- The face to which users bolt their tools on a 210 kg robot. 2,000 a year.
- Front, to ISO 9409-1-160-6-M10: six M10 threads on a Ø160 circle, a Ø10 pin hole on the same circle midway between two threads, a Ø100 H7 recess, a Ø200 rim.
- Back: the output of a reducer, Ø136, which stands 6 mm out of its still case. The case is held by twelve M8 screws on a Ø182 circle, whose heads stand 1 mm out of it. The output has twelve M8 threads on a Ø120 circle and a Ø30 bore.
- The front face lies 18 mm ahead of the reducer's output face.
- Loads: 3.6 kN m of bending and 1.9 kN m of torque at peak.
- Tools are changed often, and the room may be damp.

Standard and reducer fix most of this disc. What I choose is how it sits and where it is thick.

The back has a Ø136 recess, 4 mm deep, which centres the flange on the reducer's output and leaves 2 mm of air to the still case, and 1 mm to the heads of its screws. The recess also leaves the rim 22 mm thick, so the M10 threads run 2.2 diameters deep, right through. A tool screw that reaches in more than 22 mm comes out behind, and at 24 mm it jams against the still case, so M10 MAX 22 is stamped on the rim, 0.4 mm deep in letters 6.6 mm high.

The twelve M8 screws go in from the front, their heads sunk 9 mm so that a tool lies flat. At 3.6 kN m the worst one carries 4M / nD = 10 kN. For the M10 screws it is 15 kN, or 260 MPa. Friction alone passes the torque to the reducer: at a coefficient of 0.15, 1.9 kN m takes 1900 / (12 x 0.06 x 0.15) = 17.6 kN of preload in each M8 screw. Class 8.8 gives about 17 kN, so these screws must be class 12.9, which gives about 29 kN. Between the sunk heads and the Ø100 recess 3 mm of wall remains. The recess is 8 mm deep, with a Ø60 hole behind it.

Frequent tool changes wear threads, so it is C45 steel and not aluminium. It is turned, drilled in a jig, stamped, blackened and oiled. In a damp room blackening keeps rust off only under a film of oil, so users must oil the flange again at each tool change. Under the tool this film lowers the coefficient to about 0.1. Six M10 screws of class 8.8, at 27 kN each, then pass 6 x 27 x 0.08 x 0.1 = 1.3 kN m by friction, and the Ø10 pin takes the other 0.6 kN m as 7.5 kN of shear, or about 95 MPa. But the floor of the back recess and the reducer's output face are degreased before they are bolted together, since the coefficient of 0.15 counts on dry steel.

The part in CadQuery (millimetres):

```python
"""Tool flange. The origin is the centre of its front face, and z points toward the tool; the reducer's output face is at z = -18."""

import math
import cadquery as cq

FLANGE_REACH = 235
CLEAR = {8: 9}

# The strokes of each letter, through points (across, up) from its middle
LETTERS = {"M": [[(-2, -3), (-2, 3), (0, 0), (2, 3), (2, -3)]], "A": [[(-2, -3), (0, 3), (2, -3)], [(-1, -1), (1, -1)]], "X": [[(-2, -3), (2, 3)], [(-2, 3), (2, -3)]],
           "0": [[(-2, -3), (-2, 3), (2, 3), (2, -3), (-2, -3)]], "1": [[(0, -3), (0, 3)]], "2": [[(-2, 3), (2, 3), (2, 0), (-2, 0), (-2, -3), (2, -3)]], " ": []}


def stamp(body, words, radius, level, depth=0.4, width=0.6):
    """Sinks words into a rim about z, with their middle on the +x side and their tops toward +z."""
    for k, letter in enumerate(words):
        turn = 3.5 * (k - (len(words) - 1) / 2)
        for path in LETTERS[letter]:
            for a, b in zip(path, path[1:]):
                lean = math.degrees(math.atan2(b[1] - a[1], b[0] - a[0]))
                stroke = (
                    cq.Workplane("YZ", origin=(radius, 0, level))
                    .transformed(offset=((a[0] + b[0]) / 2, (a[1] + b[1]) / 2, -depth), rotate=(0, 0, lean))
                    .box(math.dist(a, b) + width, width, depth + 1, centered=(True, True, False))
                    .rotate((0, 0, 0), (0, 0, 1), turn)
                )
                body = body.cut(stroke)
    return body


SPIN_CARRIER = (136, 27)  # diameter, level of the output face
SPIN_SEAT = 190
FLANGE_BACK = SPIN_SEAT + SPIN_CARRIER[1] - FLANGE_REACH
BACK = FLANGE_BACK - 4  # the rim that reaches round the carrier
SCREW_LIMIT = "M10 MAX 22"  # how far a tool screw may reach in before it comes out behind

# Corners (radius, level): the outside from the low end up, then the bore from the front down
r = SPIN_CARRIER[0] / 2
profile = [
    (99, BACK), (100, BACK + 1), (100, -1), (99, 0),
    (50.5, 0), (50, -0.5), (50, -8),
    (30.5, -8), (30, -8.5), (30, FLANGE_BACK + 0.5), (30.5, FLANGE_BACK),
    (r, FLANGE_BACK), (r, BACK + 0.5), (r + 0.5, BACK),
]

# Turned half round, so that the seam of the rim is away from the lettering
piece = (
    cq.Workplane("XZ")
    .polyline(profile).close()
    .revolve(360, (0, 0), (0, 1))
    .rotate((0, 0, 0), (0, 0, 1), 180)
)

# Carrier screws, tool screws and the tool dowel
piece = (
    piece
    .faces(">Z").workplane(origin=(0, 0, 0))
    .polarArray(60, 15, 360, 12).cboreHole(CLEAR[8], 14, 9)
    .faces(">Z").workplane(origin=(0, 0, 0))
    .polarArray(80, 0, 360, 6).hole(10)
    .faces(">Z").workplane(origin=(0, 0, 0))
    .pushPoints([(0, 80)]).hole(10)
)

result = stamp(piece, SCREW_LIMIT, 100, BACK / 2)
```
